Job: a shell that hides the left drive wheel of a toy robot and shuffles as the wheel turns. It carries no weight and must never touch the table.

Datum: the wheel's axis at the robot's midplane, 8 mm above the table.
- Tyre: 16 mm across, 12 to 15 mm out.
- Crank pin on the wheel: 3 mm across, 1 mm off the axis, from 16.2 to 20.2 out.
- Hip post on the body: 3.2 mm across, 11 ahead and 18.5 up, from 14.5 to 16.3 out. A screw with a 5.5 mm washer head closes it.
- The other foot moves beside the midplane; leave 3.5 mm between the two.
- A hanging claw passes 26 out, 4 mm above the axis.
- Torso: its flank is a flat 14.5 out beside the hip post, and its underside lies 8.5 up. Below it, chassis and apron stay within 12 out and reach from 27.2 ahead to 7 behind; a skid 2.2 mm thick goes on between the heels to 12.6 behind.

The foot has to follow the pin through whole turns at 230 rpm. A child may pull the sole outward with 70 N. It should read as a boot with toe and heel. Quantity: 100,000 a year.

The pin carries the foot round a 1 mm circle while the hip post only guides it, so the foot needs a round hole below and a slot above. The hole is 3.15 mm in a boss. The slot is 3.35 mm wide, points at the axle and has 2.8 mm between its end centres, for 2 mm of travel.

I mould the shell in PC with 1.3 mm walls, open toward the middle and drawn sideways, so hole and slot lie in the direction of draw. Only the peak round the hip slot is solid, up to 4.3 mm thick. It tends to sink and sets the cooling time, so the gate must go there, where the plastic can be packed until it sets. The sole is lowest just ahead of the wheel's axis, 2.3 to 2.6 mm above the table, and rises toward toe and heel, which swing furthest. About 1.4 mm stays free at the worst point of the turn.

The washer head bears on ledges 1.5 mm thick, about 1.1 mm wide on each side. I estimate that in ABS they would hold 60 N, short of the 70 N asked; the narrow peak has no room for more. That is why I chose PC: it yields at about 60 MPa against 42, which lifts the estimate to 60 x 60 / 42 = 86 N. The grease on the crank pin must then be one that PC bears, such as silicone. This is to be tested. Toe cap, heel cap and ankle crescent are raised by 0.5 to 0.9 mm.

The model, in build123d:

```python
"""Left foot, moulded in PC. x runs outward from the robot's midplane, y to the rear and z up from the table; the wheel's axis lies at y = 13, z = 8."""

import functools
import math
from build123d import *

DRAFT, SHUT_OFF = 1, 3  # of walls; of edges along which cavity and core shut on each other
PLAY = 0.1
LEAD_IN = 0.3
FAR = 40  # past any piece
HIP = (2, 26.5)
HIP_X = 14.5
HIP_POST_D = 3.2
HIP_POST = 1.8
FOOT = [(1, 22.5, -21.6, 26.7, 10, 15, SHUT_OFF), (6, 22.3, -21.2, 27.1, 10.2, 14.8, SHUT_OFF), (10, 22, -20.4, 26.4, 10.6, 14.4, 2.5), (14, 21.3, -19, 24.5, 11.3, 13.2, 2),
        (17.7, 20.2, -16.9, 19.8, 12, 11.2, 1.5), (21, 19.2, -13.6, 14, 10.3, 9, 1.5), (24.5, 18.1, -9, 9.4, 7.5, 6.8, 1.5), (28, 17.2, -4.6, 6.9, 4.8, 4.6, 1.5),
        (30.8, 16.4, -0.8, 4.3, 2.1, 2.1, 1.5)]
SOLE = [(-24, 3.2), (2, 2.6), (9, 2.6), (30, 5.2)]  # y, z: toe and heel rise, as they swing furthest
FOOT_WALL, FOOT_GAP, FOOT_INNER = 1.3, 1.8, 14.7
FOOT_EDGE_FRONT, FOOT_EDGE_REAR, FOOT_EDGE_R, FOOT_LIP = 17.4, 12.2, 4.2, 1.5
TOE, TOE_END, TOE_HIGH, TOE_TOP_R, TOE_UNDER_R = [(1, 10), (7.6, 8.8), (11.3, 5.6), (25, 5.1)], -10.9, 0.55, 0.4, 1
HEEL, HEEL_PANEL, HEEL_HIGH = [(3, 1), (10.8, 11.4), (14.2, 12.6), (30, 12.6)], [(9.6, 1), (8.9, 6.6), (14.7, 10), (30, 10)], 0.45
CRESCENT, CRESCENT_HIGH, CRESCENT_TIP_R = [(-7.5, 13), (2.6, 10.5), (8.7, 21), (2.2, 12.5)], 0.9, 0.15  # tip, outer arc, tail, inner arc. Its points are blunted so that they fill
HIP_HEAD_D, CRANK, CRANK_D, CRANK_LONG, FOOT_PLAY = 5.5, 1, 3, 4, 0.15
AXLE = (13, 8)
WHEEL_HUB = 16.2


def bearing(a, b):
    return math.degrees(math.atan2(b[1] - a[1], b[0] - a[0]))


def rise(run, angle=DRAFT):
    return abs(run) * math.tan(math.radians(angle))


def disc(at, d):
    with BuildSketch() as sketch:
        with Locations(at):
            Circle(d / 2)
    return sketch.face()


def outline(points):
    """A polygon; a third number rounds that corner."""
    spots, corners = [Vector(*p[:2]) for p in points], []
    for k, (p, at) in enumerate(zip(points, spots)):
        back, on = ((spots[n % len(spots)] - at).normalized() for n in (k - 1, k + 1))
        r, angle = p[2] if len(p) > 2 else 0, math.radians(back.get_angle(on)) / 2
        run = r / math.tan(angle)
        corners.append([at + back * run, at + (back + on).normalized() * (r / math.sin(angle) - r), at + on * run] if r else [at])
    with BuildSketch() as sketch:
        with BuildLine():
            for this, after in zip(corners, corners[1:] + corners[:1]):
                if len(this) > 1:
                    ThreePointArc(*this)
                Line(this[-1], after[0])
        make_face()
    return sketch.face()


def rect(u0, u1, v0, v1, r=0):
    return outline([(u0, v0, r), (u1, v0, r), (u1, v1, r), (u0, v1, r)])


def slot(at, travel, d, angle=0):
    with BuildSketch() as sketch:
        with Locations(at):
            SlotCenterToCenter(travel, d, rotation=angle)
    return sketch.face()


def pulled(face, way, draft):
    way = Vector(way)
    face = face if face.normal_at().dot(way) > 0 else -face
    return Solid.extrude_taper(face, way, draft) if draft else Solid.extrude(face, way)


def along_x(face, x0, x1, draft=0):
    """A sketch in y and z, drawn at x0, narrowing toward x1."""
    return pulled(Plane.YZ.offset(x0) * face, (x1 - x0, 0, 0), draft)


def along_y(face, y0, y1, draft=0):
    """A sketch in x and z, drawn at y0, narrowing toward y1."""
    return pulled(Plane.XZ.offset(-y0) * face, (0, y1 - y0, 0), draft)


def turned(points, axis=Axis.Z):
    """A revolve of (radius, height) points about an axis."""
    plane = Plane(axis.position, z_dir=axis.direction)
    return plane * Solid.revolve(Plane.XZ * outline(points), 360, Axis.Z)


def led_in(d, deep, axis, lead=LEAD_IN):
    """A hole along an axis, with a lead-in where the axis starts."""
    return turned([(0, 0), (d / 2 + lead, 0), (d / 2, lead), (d / 2, deep), (0, deep)], axis)


@functools.cache
def foot_body(grow=0):
    """Lofted through level sections, each a rounded corner at toe and heel."""
    sections = []
    for k, (z, *sizes, toe, heel, draft) in enumerate(FOOT):
        below, over = FOOT[max(k - 1, 0)], FOOT[min(k + 1, len(FOOT) - 1)]
        side, front, back = (size + way * grow * math.hypot(1, (over[i] - below[i]) / (over[0] - below[0])) for i, size, way in zip((1, 2, 3), sizes, (1, -1, 1)))
        if back - front < 4:
            break
        lean = rise(side, draft)
        toe, heel = (min(r + grow, (back - front) / 2 - lean - 0.2) for r in (toe, heel))
        with BuildLine(Plane.XY.offset(z)) as section:
            FilletPolyline((0, front), (side, front + lean), (side, back - lean), (0, back), radius=(toe, heel))
            Line((0, back), (0, front))
        sections.append(section.wire())
    return Solid.make_loft(sections)


def foot_openings():
    """What is cut from a foot's body: the sole, the middle slot, and the room for the torso, lower at the rear."""
    cuts = [along_x(outline([*SOLE, (SOLE[-1][0], -2), (SOLE[0][0], -2)]), 0, FAR * 0.6, 0.7), along_x(rect(-FAR, FAR, -FAR, FAR), -FAR, FOOT_GAP)]
    for z, y in ((FOOT_EDGE_FRONT, -FAR), (FOOT_EDGE_REAR, FAR)):
        edge = [(FOOT_GAP - 1, z - 2), (FOOT_GAP, z - 2), (FOOT_GAP, z, 1.2), (FOOT_INNER, z + rise(FOOT_INNER - FOOT_GAP, SHUT_OFF), FOOT_EDGE_R), (FOOT_INNER, FAR), (FOOT_GAP - 1, FAR)]
        cuts.append(along_y(outline(edge), 0, y))
    return cuts


def hip_slot(d):
    return slot(HIP, 2 * CRANK + 0.8, d, bearing(AXLE, HIP))


def toe_cap():
    """With the bumper, whose lower edge rolls under."""
    with BuildPart() as toe:
        with BuildSketch(Plane.XZ.offset(-TOE_END)):
            with BuildLine():
                cap = ThreePointArc(*TOE[:3])
                Polyline(cap @ 1, TOE[3], (TOE[3][0], 0), (TOE[0][0], 0), cap @ 0)
            make_face()
        extrude(amount=FAR, dir=(0, -1, 0))
        add(foot_body(TOE_HIGH), mode=Mode.INTERSECT)
        add(foot_openings()[0], mode=Mode.SUBTRACT)
        for r, z0, z1 in ((TOE_TOP_R, TOE[-1][1], FAR), (TOE_UNDER_R, 0, SOLE[0][1])):
            fillet([e for e in toe.edges().filter_by_position(Axis.Z, z0, z1) if e.center().Y < TOE_END - PLAY and e.bounding_box().size.X > 1], r)
    return toe.part


@functools.cache
def make_left_foot():
    seat = HIP_X + HIP_POST - PLAY
    with BuildPart() as room:
        add(foot_body(-FOOT_WALL))
        add(along_x(rect(-FAR, FAR, HIP[1] - 5, FAR), FAR / 2, FOOT_INNER - 1, DRAFT), mode=Mode.SUBTRACT)  # solid round the hip slot
        add(along_x(disc(AXLE, CRANK_D + 2.8), FAR / 2 + 3, WHEEL_HUB + FOOT_PLAY, DRAFT), mode=Mode.SUBTRACT)  # crank boss
        lip = FOOT[0][2] + FOOT_WALL + FOOT_LIP
        add(along_x(rect(-FAR, lip + 0.3, -FAR, SOLE[0][1] + 1.3, 0.5), FAR / 2, 0, DRAFT), mode=Mode.SUBTRACT)  # lip inside the toe
    with BuildPart() as foot:
        add(foot_body())
        for step, edge in enumerate((HEEL, HEEL_PANEL), 1):  # heel cap and its panel
            face = Plane.YZ.offset(FOOT[0][1]) * outline([*edge, (edge[-1][0], edge[0][1] - 1), (edge[0][0], edge[0][1] - 1)])
            way = Vector(-1, 0, rise(1, 1.5))
            add(Solid.extrude(face.translate(way * -3), way * FAR) & foot_body(step * HEEL_HIGH))
        with BuildSketch(Plane.YZ.offset(FOOT_INNER)) as crescent:
            with BuildLine():
                ThreePointArc(*CRESCENT[:3])
                ThreePointArc(CRESCENT[0], CRESCENT[3], CRESCENT[2])
            make_face()
            fillet(crescent.vertices(), CRESCENT_TIP_R)
        add(extrude(amount=FAR, dir=(1, 0, 0), mode=Mode.PRIVATE) & foot_body(CRESCENT_HIGH))  # ankle crescent
        sole, *openings = foot_openings()
        add([sole, along_y(rect(0, FAR, 0, SOLE[0][1] + TOE_UNDER_R), TOE_END, -FAR)], mode=Mode.SUBTRACT)
        add(toe_cap())
        for cut in (room.part, *openings):
            add(cut, mode=Mode.SUBTRACT)
        add([along_x(hip_slot(HIP_POST_D + FOOT_PLAY), 0, FAR), along_x(hip_slot(HIP_HEAD_D + 0.4), FAR / 2, seat, DRAFT)], mode=Mode.SUBTRACT)
        add(led_in(CRANK_D + FOOT_PLAY, CRANK_LONG + 0.1, Axis((WHEEL_HUB + FOOT_PLAY, *AXLE), (1, 0, 0))), mode=Mode.SUBTRACT)
    return foot.part


result = make_left_foot()
```
